Needed: the bearing carrier of a robot's see-through shoulder, forty a year.

Datum: the outer face of the block that it bolts to, on the shoulder axis; z points outward.

- Block: 82 mm pocket, at least 2.5 mm deep; four M3 threads on a 92 mm circle at 30, 150, 210 and 330°, and a 3 mm dowel at 65° on the same circle.
- Two thin bearings, 60 × 78 × 10, at z = 0 to 10 and 64 to 74. A 60 mm hollow hub turns in them.
- A trim ring slides over the outside by hand and must stay on without screws, yet pull off again. Its bore is 85.6 mm, from z = 57.5 outward.
- The whole unit is fitted from outside through a 101 mm hole in a painted shell.
- Load: an arm of 1 kg, centre of mass at z = 133. Indoor use; the outer end can be seen.

Everything here is round about one axis, so I turn it from 6061-T6 and anodise it black, with the seats masked.

A spigot of 81.95 mm centres it in the block. The flange is 98 mm, which covers the 92 mm screw circle and still passes the 101 mm hole. The barrel is 85 mm outside, leaving 3.5 mm of wall over the bearings.

Both seats are bored 0.02 mm under the bearings' 78 mm, for a light press. Between them the bore narrows to 74 mm, so each bearing has a shoulder. Their centres are 64 mm apart, and the arm loads the outer one with 9.81 × 128 / 64 = 20 N: the open bore sets the size, not the load.

A groove of 80.6 mm diameter takes an O-ring with a 3 mm cord. In the trim ring's bore it has 2.5 mm left, a squeeze of 17%, which grips and lets go by hand.

The part in CadQuery (millimetres):

```python
"""Shoulder housing. The spigot's inner end lies on z = 0, so the block's outer face, the datum, is at z = 2.5 here."""

import math
import cadquery as cq

CLEAR = {3: 3.4, 4: 4.5, 5: 5.5, 6: 6.6, 8: 9}  # clearance hole of a screw
BREAK = 0.3
TIGHT = 0.02
BLOCK_POCKET = 82
THIN_BEARING = (60, 78, 10)
HOUSING_OD = 85
HOUSING_PCD = 92
HOUSING_ANGLES = (30, 150, 210, 330)
DOWEL_D = 3
DOWEL_ANGLE = 65
HOUSING_OUT = [(BLOCK_POCKET - 0.05, 0, 2.5), (98, 2.5, 7.5), (HOUSING_OD, 7.5, 76.5)]
HOUSING_IN = [(THIN_BEARING[1] - TIGHT, 0, 12.5), (74, 12.5, 66.5), (THIN_BEARING[1] - TIGHT, 66.5, 76.5)]
O_RING_GROOVE = (80.6, 60, 64)


def sin(degrees):
    return math.sin(math.radians(degrees))


def cos(degrees):
    return math.cos(math.radians(degrees))


def polar(r, degrees):
    return r * cos(degrees), r * sin(degrees)


def contour(steps, way, edge=BREAK):
    """Radius and height along the outside (way 1) or the bore (-1) of a turned piece, with its edges broken."""
    points = []
    for k, (d, z0, z1) in enumerate(steps):
        low, high = (not 0 <= j < len(steps) or way * (d - steps[j][0]) > 0 for j in (k - 1, k + 1))
        points += [(d / 2 - way * edge, z0), (d / 2, z0 + edge)] if low else [(d / 2, z0)]
        points += [(d / 2, z1 - edge), (d / 2 - way * edge, z1)] if high else [(d / 2, z1)]
    return points


def turned(outside, bore):
    return (
        cq.Workplane("XZ")
        .polyline(contour(outside, 1) + contour(bore, -1)[::-1])
        .close()
        .revolve(360, (0, 0, 0), (0, 1, 0))
    )


def groove(d, z0, z1):
    """A groove round the outside of a turned piece."""
    return cq.Workplane("XY", origin=(0, 0, z0)).circle(d).circle(d / 2).extrude(z1 - z0)


def rods(places, d, z0, z1):
    """A cylinder from z0 to z1 at each of the places."""
    return cq.Workplane("XY", origin=(0, 0, z0)).pushPoints(places).circle(d / 2).extrude(z1 - z0)


HOUSING_SCREWS = [polar(HOUSING_PCD / 2, a) for a in HOUSING_ANGLES]
DOWEL_XY = polar(HOUSING_PCD / 2, DOWEL_ANGLE)

housing = (
    turned(HOUSING_OUT, HOUSING_IN)
    .cut(groove(*O_RING_GROOVE))
    .cut(rods(HOUSING_SCREWS, CLEAR[3], *HOUSING_OUT[1][1:]))
    .cut(rods([DOWEL_XY], DOWEL_D + 0.2, *HOUSING_OUT[1][1:]))
)

result = housing
```
